When a welding boom's chains fail, 680 kg falls up to 420 mm before a hook catches in the column, and two of these energy absorbers must bring it to rest. They stand side by side in the 128 mm space between the hook and the beam above it, each round a 16 mm smooth screw, with the screws 32 mm apart; the screws are fixed in the hook and slide up through the beam as the absorbers give. The pair should stop the load within 100 mm and push with no more than 45 kN, and they are thrown away after one fall. The machine is made 60 times a year, which makes 120 pieces plus spares.

The energy is 680 × 9.81 × 0.504 = 3.4 kJ if the stop takes 84 mm. Two tubes that fold at 20 kN each absorb 40 kN × 84 mm = 3.4 kJ, which suits the limit on force as an average, though not at the first fold.

A plain steel tube does this without moving parts. I take 19.05 mm tube with a 1.4 mm wall: its section is 78 mm², so 20 kN means 258 MPa, just past the yield of S235. It is sawn from annealed tube, which can fold without splitting. The bore of 16.25 mm runs close on the screw, so the tube can't buckle sideways as a column.

It is 128.25 mm long and fills the space without slack. After 84 mm of crushing, 44 mm is left for the folded metal. The folding force depends on the batch of tube and has to be proved by crushing samples. They must be crushed by a weight that lands at 2.9 m/s, as the boom does after 420 mm, because mild steel folds harder under a blow than in a slow press. The peak at the first fold counts too: it must stay under 22.5 kN a tube.

As drawn, the tube misses that. The blow strains it at 2.9 / 0.128 = 23 per second, where mild steel yields at about 1.9 times its slow value: 1.9 × 235 MPa × 78 mm² = 35 kN a tube, or 70 kN for the pair. So the first fold must be started in a slow press before the tube is fitted, on a piece sawn long enough to end at 128.25 mm. The bulge belongs within 16 mm of the beam, because lower down the saddle plate stands only 1 mm from the tube at rest. The samples for the falling weight must be pressed the same way, and they have to show that the peak is then low enough.

The model, in CadQuery:

```python
"""Crush tube."""

import cadquery as cq

SADDLE_Z = 1264
SADDLE_H = 764
SADDLE_TOP = SADDLE_Z + SADDLE_H / 2
ROCKER_T = 31.75
ROCKER_Z = SADDLE_TOP + 16
ROCKER_TOP = ROCKER_Z + ROCKER_T
HOOK_SCREW_L = 160
CRUSH_D = 19.05
CRUSH_WALL = 1.4
HOOK_Z = ROCKER_TOP - HOOK_SCREW_L


def make_ring(inside, outside, height):
    """A washer, sleeve, tube or spring envelope."""
    return cq.Workplane("XY").circle(outside / 2).circle(inside / 2).extrude(height)


result = make_ring(CRUSH_D - 2 * CRUSH_WALL, CRUSH_D, ROCKER_Z - HOOK_Z)
```
